In a water-driven pool cleaner, a small pressure box stands at the edge of the suction throat. This part closes the box and sends its water up the throat to carry debris along.

Datum: throat axis, and the box's top face as z = 0; x points outward.

- The box is open at the top, with 2 mm walls. Its top face runs from x = 18.4 to 46.1 on the middle line, and to y = ±19.2; the inner side follows an arc of radius 58.4 about x = -40.
- The throat's tube stands from z = 2.3 upward, between radii 28.5 and 31 beside the lid. Jets rise inside it; the supply stays outside.
- Supply: soft tube, 8 mm bore, 11 mm outside, lying level along y at x = 39.5, z = 9. It ends at y = 4.5 and comes from the -y side. An ear clamp, 5 mm wide and 0.6 mm thick, holds it.
- Pass about 5 l/min at 0.75 bar; hold 1.5 bar.
- Chlorinated water. 40,000 a year.

The lid has to seal a box, aim water upward and take a tube from the side, all in one piece. I mould it in ASA, the usual choice for wet parts in the sun, and weld it to the box. A 2 mm plate covers the rim, and a tongue 1.4 mm deep locates it inside the walls.

Two nozzles stand at x = 23.5, y = ±8, inside the tube. Their 2.2 mm bores pass 2 × 3.8 mm² × 12.2 m/s = 5.6 l/min before losses. Each has a flared entry and rises 8 mm above the plate.

The supply enters through an elbow block that starts at x = 34.5, 3.5 mm clear of the tube. Its level spigot is 12 mm long with a 6 mm bore, and a bead of 8.9 mm holds the soft tube ahead of a clamp. Core pins form the jets, a slide forms the spigot's bore and tip, and jaws form the bead.

The part in build123d (millimetres):

```python
"""Jet lid. The throat's axis is x = y = 0; the box's top face, z = 0 in the brief, lies at z = 40 here (LID_Z)."""

from functools import cache
from math import cos, radians, sin, tan
from build123d import *

THIN = 2.0
DRAFT = 1.0  # degrees
SLOPE = 0.015  # usual draft on cores, mm a mm; the spigot's bore has 0.01
CUT = Mode.SUBTRACT
CLIP = Mode.INTERSECT
FLOOR_Z = 11
THROAT_Z = 42
LID_Z = THROAT_Z - THIN
JET_W, JET_DRAFT = 19, 0.6  # half width of the box at its foot, and the draft of its sides in degrees
JET_BORE = 2.2
TUBE_BORE = 4


def sketch(points, plane=Plane.XY):
    """A closed outline: (u, v) is a corner, (u, v, r) a rounded corner, a list of points a smooth curve."""
    ends = [(Vector(*p[0]), Vector(*p[-1])) if isinstance(p, list) else (Vector(*p[:2]),) * 2 for p in points]
    runs = []
    for k, p in enumerate(points):
        if isinstance(p, list):
            spots = [Vector(*q) for q in p]
            runs.append((spots[0], Edge.make_three_point_arc(*spots) if len(p) == 3 else Edge.make_spline(spots), spots[-1]))
        elif len(p) == 3:
            c = ends[k][0]
            a, b = (ends[k - 1][1] - c).normalized(), (ends[(k + 1) % len(points)][0] - c).normalized()
            half = radians(a.get_angle(b)) / 2
            start, end = c + a * (p[2] / tan(half)), c + b * (p[2] / tan(half))
            runs.append((start, Edge.make_three_point_arc(start, c + (a + b).normalized() * (p[2] / sin(half) - p[2]), end), end))
        else:
            runs.append((ends[k][0], None, ends[k][0]))
    edges = []
    for (_, edge, end), (start, _, _) in zip(runs, runs[1:] + runs[:1]):
        edges += [edge] if edge else []
        edges += [Edge.make_line(end, start)] if (end - start).length > 1e-6 else []
    return plane * Face(Wire(edges))


def inset(points, by):
    """The outline moved inward, by one amount or by one for each side."""
    flat = [q for p in points for q in (p if isinstance(p, list) else [p])]
    n, moved = len(flat), []
    by = by if isinstance(by, (list, tuple)) else [by] * n
    hand = 1 if sum(a[0] * b[1] - a[1] * b[0] for a, b in zip(flat, flat[1:] + flat[:1])) > 0 else -1
    for k, p in enumerate(flat):
        u, v = (Vector(*p[:2]) - Vector(*flat[k - 1][:2])).normalized(), (Vector(*flat[(k + 1) % n][:2]) - Vector(*p[:2])).normalized()
        turn = u.cross(v).Z
        shift = Vector(-u.Y, u.X) * by[k] if abs(turn) < 1e-6 else (v * by[k - 1] - u * by[k]) / turn
        radius = [max(p[2] - (by[k] + by[k - 1]) / 2 * (1 if turn * hand > 0 else -1), 0.4)] if len(p) == 3 else []
        moved.append((p[0] + hand * shift.X, p[1] + hand * shift.Y, *radius))
    moved = iter(moved)
    return [[next(moved) for _ in p] if isinstance(p, list) else next(moved) for p in points]


def rectangle(x0, x1, y0, y1, r=0):
    return [(x, y, r) if r else (x, y) for x, y in ((x0, y0), (x1, y0), (x1, y1), (x0, y1))]


def draw(points, z0, z1, lean=DRAFT, wall=0, at=None, plane=Plane.XY, mode=Mode.ADD):
    """Extrudes an outline from z0 to z1 with draft: it has its size at z0 (or `at`) and narrows toward z1."""
    leans = lean if isinstance(lean, (list, tuple)) else [lean] * sum(len(p) if isinstance(p, list) else 1 for p in points)
    way, at = (1 if z1 > z0 else -1), (z0 if at is None else at)
    sizes = [[wall / cos(radians(a)) + way * (z - at) * tan(radians(a)) for a in leans] for z in (z0, z1)]
    loft([sketch(inset(points, s), plane.offset(z)) for s, z in zip(sizes, (z0, z1))], ruled=True, mode=mode)


def across(points, y0, y1, mode=Mode.ADD):
    """Extrudes a side outline (x, z) from y0 to y1."""
    extrude(sketch(points, Plane.XZ.offset(-y0)), y1 - y0, dir=(0, 1, 0), mode=mode)


def turn(*points, at=Location(), mode=Mode.ADD):
    """Revolves a section (radius, height) about the z of a place."""
    revolve(at * sketch(points, Plane.XZ), Axis(at.position, Plane(at).z_dir), mode=mode)


def pin(r, z0, z1, at=Location(), slope=SLOPE, mode=Mode.ADD):
    """A boss or cored hole of radius r at z0 that narrows toward z1."""
    turn((0, z0), (r, z0), (r - slope * abs(z1 - z0), z1), (0, z1), at=at, mode=mode)


def hole(r, z0, z1, at=Location(), slope=0):
    pin(r, z0, z1, at, slope, CUT)


def beaded_spigot(z, way=1):
    """Outline of a spigot for the inner tubes from its root at z; the clip closes behind the bead."""
    steps = [(0.5, 0), (0.3, 0.6), (0.2, BEAD_AT[0] - 0.6), (0.44, BEAD_AT[0]), (0.44, BEAD_AT[1]), (-0.1, SPIGOT_L)]
    return [(TUBE_BORE + grow, z + way * s) for grow, s in steps]


FOOT_U = (34, 37)  # how far the box's foot reaches from the throat's axis; only the first is used here
JET_U, JET_V = 23.5, 8
SPIGOT_L, SPIGOT_BORE, BEAD_AT = 12, 3, (8.2, 8.8)
ELBOW_Z, ELBOW_L = 49, 8
JET_ELBOW = Location((39.5, 12.5, 0), (0, 0, -90))
ON_ELBOW = Location((ELBOW_L, 0, ELBOW_Z), (0, 90, 0))


def jet_block(reach, back, wall):
    """The box under the lid, or with a wall the room in it; x runs outward from the throat's axis."""
    top = LID_Z + bool(wall)
    across(inset([(5, FLOOR_Z), (reach - 0.06, FLOOR_Z), (reach, 17), *back, (back[-1][0] + 0.3, 50), (5, 50)], wall), -25, 25)
    draw(rectangle(0, 70, 0.06 - JET_W, JET_W - 0.06), FLOOR_Z, top, -JET_DRAFT, wall, mode=CLIP)
    turn((0, 0), (68.2 + wall * 1.1, 0), (68.2 + wall * 1.1, FLOOR_Z - 0.1), (58.5 + wall, 33), (58.3 + wall, 50), (0, 50), at=Pos(-40, 0), mode=CUT)


@cache
def front_jets(wall):
    with BuildPart() as part:
        jet_block(FOOT_U[0], [(46, 30)], wall)
    return part.part


def lid(body):
    """A flat lid that is welded on, with a tongue that locates it."""
    rim = body(0).faces().filter_by(Plane.XY).sort_by(Axis.Z)[-1]
    extrude(rim, THIN, dir=(0, 0, 1))
    outer, inner = (section(body(THIN + step), Plane.XY.offset(LID_Z - 1.4), mode=Mode.PRIVATE).face().outer_wire() for step in (0.05, 1.1))
    extrude(Face(outer, [inner]), 1.4, dir=(0, 0, 1))


def spout(x, y, r, bore, length):
    """A nozzle with a flared entry."""
    top = THROAT_Z + length
    pin(r, THROAT_Z - 1, top, Pos(x, y), 0.016)
    turn((0, LID_Z), (bore + 0.75, LID_Z), (bore + SLOPE * length + 0.2, THROAT_Z - 0.5), (bore, top), (0, top), at=Pos(x, y), mode=CUT)


def elbow(at):
    """The inlet, which lies level, so that its tube runs round the throat in easy bends."""
    draw(rectangle(-5, ELBOW_L, -5, 5), LID_Z, ELBOW_Z + 5, plane=Plane(at))
    turn((0, -0.5), (TUBE_BORE + 0.3, -0.5), *beaded_spigot(0)[2:], (0, SPIGOT_L), at=at * ON_ELBOW)
    hole(SPIGOT_BORE, SPIGOT_L, -ELBOW_L, at * ON_ELBOW, 0.01)
    hole(SPIGOT_BORE + 0.3, LID_Z, ELBOW_Z + 3.2, at, SLOPE)


with BuildPart() as part:
    lid(front_jets)
    for way in (-1, 1):
        spout(JET_U, way * JET_V, 2.8, JET_BORE / 2, 8)
    elbow(JET_ELBOW)

result = part.part
```
